A carriage rides on grooved rollers that run along two rods. The rollers on one side must be set against their rod until the play is gone. Design the pin that carries one such roller.

- Roller: bore 12 mm, inner ring 15.9 wide and 18 across its end faces. The outer ring, which turns, stands 0.3 mm back from these faces.
- A spacer ring, 12 × 18 × 1, lies between roller and carriage.
- Carriage: a 10 mm bore, 5.5 deep from the spacer's face, with an M6 thread beyond it on the same axis.
- Setting range: at least 0.4 mm each way, turned with an open spanner from the roller's free end, then locked by an M6 screw from there.
- Load: 270 N parallel to the pin, 22 mm from its axis.
- Once locked, the inner ring must not turn.
- 2,400 a year.

Turning the pin has to move the roller sideways, so the roller's journal and the spigot in the carriage have axes 0.5 mm apart. That gives 0.5 mm each way. The pin is turned from 42CrMo4, with the spigot turned off centre and two flats milled at 17 mm for the spanner.

The journal is 11.98 mm in diameter and 16.5 long. Ring and spacer together measure 16.9, so the screw squeezes them under the 19 mm flange before the journal can bottom.

The load tips the roller with 270 N × 22 mm = 5.9 N m. An M6 screw at about 7 kN keeps the 12 to 18 mm ring faces closed up to 7 kN × (3.25 − 0.5) mm = 19 N m, with the screw's offset taken off.

The spigot, 9.97 mm, enters the carriage by 4.6 mm. The 6.6 mm screw hole follows the spigot's axis, which leaves 2.2 mm of journal wall on the thin side.

The model, in OpenSCAD:

```openscad
// Eccentric bolt.

$fn = 96;

eps = 0.01;
clear_m6 = 6.6;  // ISO 273 medium
lead_in = 0.5;

flange = 19;
flange_h = 2.5;
flats = 17;
journal = 11.98;
journal_h = 16.5;
spigot = 9.97;
spigot_h = 5;
throw = 0.5;

module body() {
    r = journal / 2;
    rotate_extrude()
        polygon([
            [0, -flange_h], [flange / 2, -flange_h], [flange / 2, 0], [r, 0],
            [r, journal_h - 0.3], [r - 0.3, journal_h], [0, journal_h]
        ]);
}

module eccentric_spigot() {
    r = spigot / 2;
    translate([throw, 0, journal_h])
        rotate_extrude()
            polygon([
                [0, -eps], [r, -eps], [r, spigot_h - lead_in],
                [r - lead_in, spigot_h], [0, spigot_h]
            ]);
}

difference() {
    union() {
        body();
        eccentric_spigot();
    }

    translate([throw, 0, -flange_h - eps])
        cylinder(d = clear_m6, h = flange_h + journal_h + spigot_h + 2 * eps);

    if (throw != 0)
        for (s = [-1, 1])
            translate([0, s * flange, -flange_h / 2])
                cube([flange, 2 * flange - flats, flange_h + 2 * eps], center = true);
}
```
